The release of a hot-swap module ends in a flat spring strip at the front, and a thumb needs something better to push. Please design that touch piece. The push is sideways, to the right, up to 15 N, and the strip moves about 5 mm.

Datum: the centre of a 2.4 mm hole in the strip's end, on its front face; sizes in mm. The end stands upright, 0.7 thick, from 3.6 left to 3.9 right of the hole. Its lower edge is 3.4 below the hole, and above the hole it bends back towards the case.

Room: 9 to the left, 6.6 up, 7.8 down to the mains plug, 16 forward. The front panel is 4 behind.

Service staff look for dark red on parts that may be touched in a running server. The piece sits beside mains, so it must not feed a flame. 100,000 a year.

I mould it in PC-ABS V0, coloured dark red right through, so there is no paint to wear off.

It is 11.4 wide, 8.4 high and 8.5 deep in front of the strip. The left side slants at about 45° from the back towards the front's right end. A thumb coming from the front lands on the slant and pushes to the right without having to reach behind anything.

The back has a groove 0.7 deep and 7.7 wide, which takes the strip's end with 0.1 play each side. The groove carries the push and stops the tab turning, so one screw is enough: a 2.2 x 5 tapping screw from behind, into a blind hole 5.1 deep that tapers from 1.8 to 1.7.

The mould opens along that hole. The sides narrow towards the front, so two plates form the whole piece without slides. The corners are rounded to 1.6 for the thumb.

The model, in FreeCAD:

```python
"""Thumb tab. Origin at the mouth of its screw hole; the slanted face takes the thumb."""

import math

import FreeCAD as App
import Part
from FreeCAD import Vector

W = 76
T = 0.8
PLAY = 0.1
IN = W / 2 - T
LEAF_T, LEAF_R, LEAF_OFF = 0.7, 2.8, 0.8
PLATE_W = 7.5
THUMB_X = -29
THUMB = (11.4, 8.5, 8.4)
TAB_SCREW_L = 5
WEB_X = -IN + LEAF_OFF + LEAF_T / 2
PLATE_X = WEB_X + LEAF_T / 2 + LEAF_R + 0.3


def rounded_rect(x1, x2, height, y, r):
    """Wire of a rectangle with rounded corners, upright at y and centred on z = 0."""
    z1, z2 = -height / 2, height / 2
    k = r * (1 - math.sqrt(0.5))

    def line(a, b):
        return Part.LineSegment(Vector(a[0], y, a[1]), Vector(b[0], y, b[1])).toShape()

    def arc(a, b, c):
        return Part.Arc(Vector(a[0], y, a[1]), Vector(b[0], y, b[1]), Vector(c[0], y, c[1])).toShape()

    return Part.Wire([
        line((x1 + r, z1), (x2 - r, z1)),
        arc((x2 - r, z1), (x2 - k, z1 + k), (x2, z1 + r)),
        line((x2, z1 + r), (x2, z2 - r)),
        arc((x2, z2 - r), (x2 - k, z2 - k), (x2 - r, z2)),
        line((x2 - r, z2), (x1 + r, z2)),
        arc((x1 + r, z2), (x1 + k, z2 - k), (x1, z2 - r)),
        line((x1, z2 - r), (x1, z1 + r)),
        arc((x1, z1 + r), (x1 + k, z1 + k), (x1 + r, z1)),
    ])


wide, deep, high = THUMB
right, seat = wide / 2 - 0.65, PLATE_X - THUMB_X

sections = []
for y, left, draft in ((LEAF_T, right - wide, 0), (-1.5, right - wide + PLAY, PLAY), (-deep, right - 4.6, 0.8)):
    sections.append(rounded_rect(left, right - draft, high - 2 * draft, y, 1.6))
tab = Part.makeLoft(sections, True, True)

# groove for the latch's end
groove = Part.makeBox(PLATE_W + 2 * PLAY, LEAF_T, 2 * high, Vector(seat - PLAY, 0, -high))
tab = tab.cut(groove)

screw_hole = Part.makeCone(1.8 / 2, 1.7 / 2, TAB_SCREW_L + PLAY, Vector(0, 0, 0), Vector(0, -1, 0))
tab = tab.cut(screw_hole)

result = tab
Part.show(result)
```
